This part carries the liquid in a take-apart cell for measuring strongly absorbing samples. A loose, flat, clear cover, 45 x 12 x 1.25 mm, lies on its top face and closes it. Light crosses both parts and 0.1 mm of liquid between them; that gap must be right within 0.005 mm, and the cover's underside uses up 0.00075 mm of it.

A clamp holder takes the closed pair at 45 x 12 x 3.25 mm, within 0.1 mm, and squeezes it with up to 5 N. It stands on a short end. Measured from that end, the beam is centred 8.5 mm up, on the centreline, and is up to 4 mm across; on some instruments it is at 15 mm, with a packing block allowed underneath.

The sample is one drop of 12 µL at most, some of which must spill to push out the air. Wavelengths run from 400 to 3,400 nm. It meets water, ethanol, acetone, chloroform and dilute bleach. We need 500 a year.

The cover and holder leave a plate of 45 x 12 x 2 mm. I make it from infrared-grade quartz glass, which passes the whole band and resists every liquid listed.

The liquid sits in a well sunk 0.1 mm into the solid, so there is no glue line for chloroform to attack. At 10 x 10 mm it holds 9.9 µL, which leaves about 2 µL to spill, and it keeps a 0.9 mm flat land at each side inside the chamfer. Starting 5 mm from the end, it spans 5 to 15 mm and takes the 8.5 mm beam; a 5 mm block centres it on 15 mm.

The plate is sawn from sheet and ground, its underside is polished clear for the light, and the well is ground with a diamond pin. R1 corners let a 2 mm pad polish the floor, held to 0.0035 mm over the middle 8 x 8 mm. The land is lapped last, flat to 0.00075 mm, which sets the depth. R0.5 corners and 0.1 mm chamfers resist chipping.

The model, in build123d:

```python
"""Body, lying flat with the well up. The origin is the centre of the underside; the short end it stands on in use is at X = +22.5."""

from build123d import *

LENGTH = 45
WIDTH = 12
BODY_T = 2
CORNER_R = 0.5
EDGE = 0.1  # chamfer against chipping
PATH = 0.1  # from floor to land
WELL = 10
WELL_R = 1
WELL_FROM_END = 5
WELL_X = LENGTH / 2 - WELL_FROM_END - WELL / 2  # stood on this end, the window takes a beam 8.5 high


def plate(thickness):
    """A polished window with ground, chamfered edges."""
    with BuildPart() as window:
        with BuildSketch():
            RectangleRounded(LENGTH, WIDTH, CORNER_R)
        extrude(amount=thickness)
        chamfer(window.faces().filter_by(Plane.XY).edges(), EDGE)
    return window.part


with BuildPart() as body:
    add(plate(BODY_T))
    with BuildSketch(Plane.XY.offset(BODY_T)):
        with Locations((WELL_X, 0)):
            RectangleRounded(WELL, WELL, WELL_R)
    extrude(amount=-PATH, mode=Mode.SUBTRACT)

result = body.part
```
